Design the socket that a robot pushes up onto a clamp screw it can hardly see. The screw ends in a ball-ended hexagon, 16 mm across flats on an 18 mm ball. At work its axis stands 27 degrees askew to the socket's.

The datum is the front face of the angle head that turns the socket. The ball's centre sits 41.5 mm in front of it. The head's output is a 12 mm bore, 36 mm long and open at both ends, with a 4 mm keyway all along. The socket must slide back 15 mm in it against a coil spring, of 17 mm outside diameter and 1.1 mm wire, which is 25 mm long when the socket is out. A 12 mm circlip behind the head stops it coming out.

Torque is 21 N m at 15 rpm. The ball may arrive 10 mm off centre. Dust and grit are likely. Five a year.

A ball-ended hexagon touches the flats over tiny areas, more so when askew, so the socket must be hard. I turn it from 42CrMo4, broach the hexagon, harden it and grind the shank to 11.95 mm, a sliding fit in the bore.

The mouth is a 45 degree funnel, 38 mm wide, which leads in a ball that lands 10 mm off. The hexagon is 16.5 mm across flats; the 0.5 mm of play lets the ball stand askew. Under it, 1.5 mm of plain bore gives the broach's chips, and later grit, a place to go. Round the hexagon the body is 26 mm, which leaves walls of 3.5 mm at the corners.

If the hexagons don't line up, the socket slides back and the spring returns it as it turns. A 14.5 mm collar guides the spring inside, and its shoulder meets the head after exactly 15 mm. The 20 mm key seat starts 1 mm inside the bore, so the key stays within it over the whole stroke. The circlip groove lies just behind the head, with 3 mm of shank beyond it.

The model, in CadQuery:

```python
"""Socket. From the head's face. The funnel leads the screw's ball in; if the hexagons don't line up, the socket gives way, and drops on within
a sixth of a turn. The raised socket stands 27 degrees askew to the screw, which the ball allows. It is hardened, and its shank ground."""

import math

import cadquery as cq

EDGE = 0.5  # lead-in chamfers
SHAFT_D = 12
JOURNAL_D = 11.95
GROOVE_D = 11.5
GROOVE_W = 1.1
KEY_W = 4
KEY_FLOOR = 3.5
KEY_L = 20
HEAD = 36
SOCKET_TRAVEL, SOCKET_TAIL, SOCKET_GUIDE_D = 15, 4, 14.5  # it slides on a key in the head's hollow output
SOCKET_SPRING_FITTED = 25
SOCKET_D, SOCKET_BODY_D, SOCKET_MOUTH_D, SOCKET_AF, SOCKET_CORNER_R = 40, 26, 38, 16.5, 0.5  # a wide funnel; the hexagon's play lets the ball stand askew
SOCKET_FLOOR = 8
SOCKET_DEEP = 11.5
SOCKET_CHIP_ROOM = 1.5
SOCKET_FLOOR_Z = SOCKET_SPRING_FITTED + SOCKET_FLOOR
SOCKET_THROAT_Z = SOCKET_FLOOR_Z + SOCKET_DEEP
SOCKET_MOUTH_Z = SOCKET_THROAT_Z + (SOCKET_MOUTH_D - SOCKET_AF) / 2
SOCKET_END_Z = -HEAD - SOCKET_TAIL

SOCKET_LINE = [
    (JOURNAL_D / 2 - EDGE, SOCKET_END_Z),
    (JOURNAL_D / 2, SOCKET_END_Z + EDGE),
    (JOURNAL_D / 2, SOCKET_TRAVEL),
    (SOCKET_GUIDE_D / 2, SOCKET_TRAVEL),
    (SOCKET_GUIDE_D / 2, SOCKET_SPRING_FITTED),
    (SOCKET_BODY_D / 2, SOCKET_SPRING_FITTED),
    (SOCKET_BODY_D / 2, SOCKET_THROAT_Z),
    (SOCKET_D / 2, SOCKET_THROAT_Z + (SOCKET_D - SOCKET_BODY_D) / 2),
    (SOCKET_D / 2, SOCKET_MOUTH_Z),
]
SOCKET_INSIDE = [(SOCKET_MOUTH_D / 2, SOCKET_MOUTH_Z), (SOCKET_AF / 2, SOCKET_THROAT_Z), (SOCKET_AF / 2, SOCKET_FLOOR_Z)]

body = (
    cq.Workplane("XZ")
    .polyline([(0, SOCKET_END_Z), *SOCKET_LINE, *SOCKET_INSIDE, (0, SOCKET_FLOOR_Z)])
    .close()
    .revolve(360, (0, 0, 0), (0, 1, 0))
)

hexagon = (
    cq.Workplane("XY")
    .workplane(offset=SOCKET_FLOOR_Z + SOCKET_CHIP_ROOM)
    .polygon(6, SOCKET_AF / math.cos(math.pi / 6))
    .extrude(SOCKET_MOUTH_Z - SOCKET_FLOOR_Z)
    .edges("|Z")
    .fillet(SOCKET_CORNER_R)
)

groove = (
    cq.Workplane("XY")
    .workplane(offset=-HEAD - GROOVE_W)
    .circle(SHAFT_D / 2 + EDGE)
    .circle(GROOVE_D / 2)
    .extrude(GROOVE_W)
)

key_seat = (
    cq.Workplane("YZ")
    .workplane(offset=KEY_FLOOR)
    .center(0, -1 - KEY_L / 2)
    .slot2D(KEY_L, KEY_W, 90)
    .extrude(KEY_W)
)

result = body.cut(hexagon).cut(groove).cut(key_seat)
```
